At the far end of each of a machine's three ball screws, a block holds the floating bearing, 10 x 26 x 8; 360 are made a year. The screw, 16 across, lies 32 above a milled seat 60.05 wide with two M6 threads 44 apart, passes through the block to its 10 mm journal, and must be free to grow with heat. A moving plate passes 54 above the seat, and guide parts pass 39 to either side of the screw. The face toward the nut carries a rubber stop ring, 28 outside and 18 inside, and if a limit switch fails the nut pushes on it with up to 4,300 N.

I make the block 60 wide, so the seat lines it up with the screw, and 52 high, which leaves 2 under the moving plate.

The bearing's bore is 26 across and 10 deep for a ring 8 wide. Its outer end is open, so the ring can slide outward as the screw grows. An 18 mm hole leads on through the block, 1 clear of the screw all round, and leaves a flat face for the stop ring.

The stop load tips the block: 4,300 N x 32 over a lever of 10 from the rear edge to the screws gives 13.8 kN, or 6.9 kN each. An M6 screw of grade 8.8 stands 11.6 kN, so 20 mm of length is enough. The heads sink to 22 above the seat and leave 3.5 of wall beside the bearing.

It is milled from 6061 in three set-ups, with the bearing seat bored.

CAD program (build123d, mm):

```python
"""End support."""

import math
from build123d import *

DOWN = (0, 0, -1)
RIGHT = (1, 0, 0)
SIDES = (-1, 1)
CUT = Mode.SUBTRACT


def both(*values):
    """Each value on either side of 0."""
    return sorted(side * value for value in values for side in SIDES)


def grid(xs, ys, zs):
    """All points with these coordinates; a single number stands for itself."""
    xs, ys, zs = (v if isinstance(v, (list, tuple)) else [v] for v in (xs, ys, zs))
    return [(x, y, z) for x in xs for y in ys for z in zs]


CLEARANCE = {3: 3.4, 4: 4.5, 5: 5.5, 6: 6.6, 8: 9}  # ISO 273 medium
COUNTERBORE = {3: 6.5, 4: 8, 5: 10, 6: 11, 8: 15}  # DIN 974
LEAD_IN = 0.5
DRILL_ANGLE = 140
SCREW_Z = 32
FREE_BEARING = (10, 26, 8)
SUPPORT, SUPPORT_SEAT, SUPPORT_GRIP = (20, 60, 52), 10, 22
SUPPORT_SCREWS = grid(-SUPPORT[0] / 2, both(22), SUPPORT[2])
BUFFER = (28, 18, 10)


def facing(point, way):
    """The place of a screw or drill that bears at point and goes in along way."""
    return Plane(point, z_dir=-Vector(way)).location


def block(xs, ys, zs, mode=Mode.ADD):
    with Locations((min(xs), min(ys), min(zs))):
        Box(*(abs(b - a) for a, b in (xs, ys, zs)), align=Align.MIN, mode=mode)


def drill(points, way, *steps, tip=False, lead=0, sink=0):
    """Holes from the points along way; steps are (diameter, depth) from the mouth inward."""
    profile, top = [(0, 0)], 0
    for d, depth in steps:
        profile += [(d / 2, top), (d / 2, depth)]
        top = depth
    profile.append((0, top + tip * d / 2 / math.tan(math.radians(DRILL_ANGLE / 2))))
    if cone := lead or sink and (sink - steps[0][0]) / 2:
        profile[1:2] = [(steps[0][0] / 2 + cone, 0), (steps[0][0] / 2, cone)]
    tool = Solid.revolve(Face(Wire.make_polygon([(r, 0, -depth) for r, depth in profile])), 360, Axis.Z)
    with Locations(*(facing(point, way) for point in points)):
        add(tool, mode=CUT)


def clear(points, way, m, depth, grip=None):
    """Clearance holes, counterbored down to the grip if one is given."""
    drill(points, way, *([(COUNTERBORE[m], depth - grip)] if grip else []), (CLEARANCE[m], depth))


with BuildPart() as support:
    length, width, height = SUPPORT
    block((-length, 0), both(width / 2), (0, height))
    drill([(-length, 0, SCREW_Z)], RIGHT, (FREE_BEARING[1], SUPPORT_SEAT), (BUFFER[1], length), lead=LEAD_IN)
    clear(SUPPORT_SCREWS, DOWN, 6, height, SUPPORT_GRIP)

result = support.part
```
